- The sleeve a user grips to turn a magnetic coupling; it carries the outer magnet ring round a fixed tube.
- Datum: front face, z = 0.
- Front bearing: 114.3 mm outside, z = 1.5 to 7.85. Its outer ring turns with the sleeve and is pressed forwards by the sleeve with 220 N; anything inside 109.9 mm belongs to the balls and inner ring.
- Magnet stack: 115.9 mm outside, z = 10 to 55.2, clamped endwise.
- Rear cover: it holds the second bearing. A 115.94 mm spigot enters from behind and presses on the stack at z = 55.2. The cover's face stands at z = 78.5. Four M4 screws on 126 mm reach forwards to z = 72.4.
- Torque 42 Nm, by hand or belt. Grip no wider than 150 mm.
- Room air, baked at 250 °C.
- 150 a year.

Gripping, centring and clamping all happen in one turned sleeve of 304, which needs no coating and is non-magnetic.

Its 116 mm bore takes both the magnet stack and the cover's spigot, so the two bearings line up. At 134 mm outside, the wall is 9 mm thick, enough for M4 threads on the 126 mm circle, with 5.8 mm of each screw engaged.

The sleeve is 78.2 mm long, so it stops 0.3 mm short of the cover's face. That seam must stay open: the screws then clamp the magnet stack against the step at z = 10 instead of closing the joint.

The front bearing presses into a 114.28 mm seat. The shoulder behind it is 111.5 mm inside, so it touches only the outer ring. The spring force keeps the ring there when 304 outgrows it in a bake.

The part in FreeCAD (millimetres):

```python
"""Thimble."""

import FreeCAD as App
import Part
from FreeCAD import Vector

EDGE, BREAK = 0.5, 0.3  # chamfers at the mouths of the bores, and on the outer edges
TIGHT = 0.02
AIR_OD = 114.3
AIR_W = 6.35
FLANGE_T = 19.8
NECK_L = 21.2
KEEPER_T = 2.5
THIMBLE_D, THIMBLE_L, THIMBLE_FACE_D, THIMBLE_BEVEL = 134, 78.2, 124, 0.5
THIMBLE_BORE, THIMBLE_WEB_D = 116, 111.5
COVER_PCD = 126
COVER_SCREWS = 4
COVER_SCREW = 4
COVER_TAP = 9
X_THIMBLE = 39.5
X_MAGNETS = 52
X_AIR_FRONT = FLANGE_T + NECK_L
AIR_BORE = AIR_OD - TIGHT
THIMBLE_SEAT = X_AIR_FRONT + AIR_W - X_THIMBLE
THIMBLE_FLOOR = X_MAGNETS - KEEPER_T - X_THIMBLE


def section(*corners):
    """Half section of a turned piece, from (diameter, z) corners."""
    points = [Vector(d / 2, 0, z) for d, z in corners]
    return Part.Face(Part.makePolygon(points + points[:1]))


def rims(piece, *corners):
    """The circular edges at these (diameter, z) corners."""
    return [edge for edge in piece.Edges if isinstance(edge.Curve, Part.Circle) for d, z in corners
            if abs(2 * edge.Curve.Radius - d) < 0.001 and abs(edge.Curve.Center.z - z) < 0.001]


thimble = section(
    (AIR_BORE, 0), (THIMBLE_FACE_D, 0), (THIMBLE_D, THIMBLE_BEVEL), (THIMBLE_D, THIMBLE_L),
    (THIMBLE_BORE, THIMBLE_L), (THIMBLE_BORE, THIMBLE_FLOOR), (THIMBLE_WEB_D, THIMBLE_FLOOR),
    (THIMBLE_WEB_D, THIMBLE_SEAT), (AIR_BORE, THIMBLE_SEAT),
).revolve(Vector(0, 0, 0), Vector(0, 0, 1), 360)
thimble = thimble.makeChamfer(EDGE, rims(thimble, (AIR_BORE, 0), (THIMBLE_BORE, THIMBLE_L)))
thimble = thimble.makeChamfer(BREAK, rims(thimble, (THIMBLE_D, THIMBLE_BEVEL), (THIMBLE_D, THIMBLE_L)))

hole = Part.makeCylinder(COVER_SCREW / 2, COVER_TAP, Vector(COVER_PCD / 2, 0, THIMBLE_L - COVER_TAP))
holes = [hole.rotated(Vector(0, 0, 0), Vector(0, 0, 1), i * 360 / COVER_SCREWS) for i in range(COVER_SCREWS)]
thimble = thimble.cut(holes)

result = thimble
Part.show(result)
```
